- Backbone of a small underwater gripper: it ties motor, linkage and mounting bracket together. Make one a year.
- Datum: front face, midway between the two crank axes; x to port, y up.
- Drive axis at (14, 0): a rotating acetal hub, 20.8 mm across, passes through and needs side support.
- Fixed M3 pivot screws enter from the front at (−14, 0), (5.5, −20) and (−5.5, −20).
- A servo stands 18 mm behind the part's back. Its M3 screws come from the back at x = 9 and 19, y = −14 and 34.
- The nylon bracket bears on the front face, 13 mm wide about x = −34.5 and from y = 1.5 to 21.5. Its two 2.9 mm tapping screws come from the back at x = −34.5, y = 6 and 17.
- Loads: 36 N of gear force between the cranks; 3 N hanging at the fingertips, 107 mm ahead of the bracket.
- Pool water to 30 °C.

All the shafts meet in this plate, so the positions of its holes matter more than its strength. I cut the outline from 5 mm 6061 aluminium by laser, then drill, tap and ream the holes in one jig. Black anodising protects it in chlorinated water.

Thickness follows from the threads. M3 screws get up to 5 mm of thread in plain plate, so no nuts are needed between the moving links. The same 5 mm is the bearing length for the hub, in a bore reamed to 21 mm. The 0.2 mm of play leaves room for acetal that swells in warm water.

The 3 N at 107 mm makes 0.32 N m. It twists the plate beside the bracket, where a strip 24 mm wide sees 320 / (0.29 × 24 × 5²) = 2 MPa.

The outline follows the holes: a tongue up to the servo's top screws, a chin round the lower pivots, and an ear with two 3.2 mm holes for the bracket's screws. Corners are rounded to 2.5 mm.

CAD program (build123d, mm):

```python
"""Gripper plate. z = 0 is its back; the front face, the brief's datum, lies at z = 5."""

from build123d import *

CUT = Mode.SUBTRACT
ST29_CLEAR = 3.2
MODULE_M = 2
TEETH = 14
CRANK_X, IDLER_AT = MODULE_M * TEETH / 2, Vector(5.5, -20)
PLATE_THICK = 5
PLATE_CHIN = 18
HUB_BORE = 21
MOUNT_X = -34.5
MOUNT_SCREWS = (6, 17)
SERVO_OFFSET = 10
SERVO_HOLES = (10, 48)
LUG_HOLES = [(CRANK_X + a * SERVO_HOLES[0] / 2, SERVO_OFFSET + b * SERVO_HOLES[1] / 2) for a in (-1, 1) for b in (-1, 1)]
PLATE_PIVOTS = [(-CRANK_X, 0), (IDLER_AT.X, IDLER_AT.Y), (-IDLER_AT.X, IDLER_AT.Y)]
MOUNT_HOLES = [(MOUNT_X, y) for y in MOUNT_SCREWS]

top, ear = LUG_HOLES[1][1] + 5, MOUNT_SCREWS[1] + 5
with BuildPart() as part:
    with BuildSketch() as outline:
        Polygon((MOUNT_X - 7, 1), (-31, -2), (-29, -10), (-22, -PLATE_CHIN), (-11, -PLATE_CHIN), (-11, -25), (11, -25), (11, -PLATE_CHIN), (22, -PLATE_CHIN),
                (30, -8), (30, 10), (25, 16), (25, top), (3, top), (3, 14), (MOUNT_X + 12, 14), (MOUNT_X + 6, ear), (MOUNT_X - 7, ear), align=None)
        fillet(outline.vertices(), 2.5)
        with Locations((CRANK_X, 0)):
            Circle(HUB_BORE / 2, mode=CUT)
        with Locations(*PLATE_PIVOTS, *LUG_HOLES):
            Circle(3 / 2, mode=CUT)
        with Locations(*MOUNT_HOLES):
            Circle(ST29_CLEAR / 2, mode=CUT)
    extrude(amount=PLATE_THICK)

result = part.part
```
